At the rear of a cabinet, 208 V switchgear lies behind an opening 562 mm wide and 494 mm high, which needs a flush cover that comes off only with a tool. A ledge 24 mm wide runs round the opening, 2 mm behind the outer face, with an M4 thread 12 mm from the edges in each corner. The cover carries a hood, 550 x 337 mm outside and 30 mm deep, whose lower left corner lies 4 mm to the right of the opening's and 35 mm above it; two rotary handles in the hood, 67 and 212 mm from the opening's left edge and 298 mm up, drive shafts to the breakers and are held by nuts from behind, the whole weighs about 6 kg, and 120 are made a year.

The cover joins a hood to an opening, so it is really a flat frame. I cut it by laser from 2 mm DC01, the depth of the ledge, which brings it flush. At 558 x 490 mm it has a gap of 2 mm all round.

Its window is 510 x 297 mm, 20 mm inside the hood's outline. The shafts pass through it, and a hand reaches the handles' nuts from behind after the hood is welded on. The 20 mm margin gives the hood's edges a seat.

Only 22 mm of sheet is left beside the window at the left, and 26 mm at the right. The hood's folded walls run along these strips and stiffen them.

Four 4.5 mm holes in the corners take M4 screws. At the sides the hood comes within 2 and 6 mm of the cover's edges, too close for a screw head, while the corners are free above and below it. Each carries 1.5 kg.

The part in CadQuery (millimetres):

```python
"""Breaker cover."""

import cadquery as cq

SHEET = 2
GAP = 2  # round a flush panel
SCREW_EDGE = 12
CLEAR = {4: 4.5, 6: 6.6, 8: 9, 12: 13.5}


def middle(rect):
    return (rect[0] + rect[1]) / 2, (rect[2] + rect[3]) / 2


def extent(rect):
    return rect[1] - rect[0], rect[3] - rect[2]


def inset(rect, by):
    return rect[0] + by, rect[1] - by, rect[2] + by, rect[3] - by


def within(rect, points):
    """The points as measured from the rectangle's middle."""
    return [(u - middle(rect)[0], v - middle(rect)[1]) for u, v in points]


BREAKER_OPENING = (-602, -40, 200, 694)
BREAKER_BOX = (-598, -48, 235, 572)

opening = BREAKER_OPENING
window = inset(BREAKER_BOX, 20)

# A flat blank about its middle, its outer face on z = 0
result = (
    cq.Workplane("XY")
    .rect(*extent(inset(opening, GAP)))
    .pushPoints(within(opening, [middle(window)]))
    .rect(*extent(window))
    .extrude(-SHEET)
)

# Screws at the corners of the opening
result = (
    result.copyWorkplane(cq.Workplane("XY"))
    .rect(*extent(inset(opening, SCREW_EDGE)), forConstruction=True)
    .vertices()
    .hole(CLEAR[4])
)
```
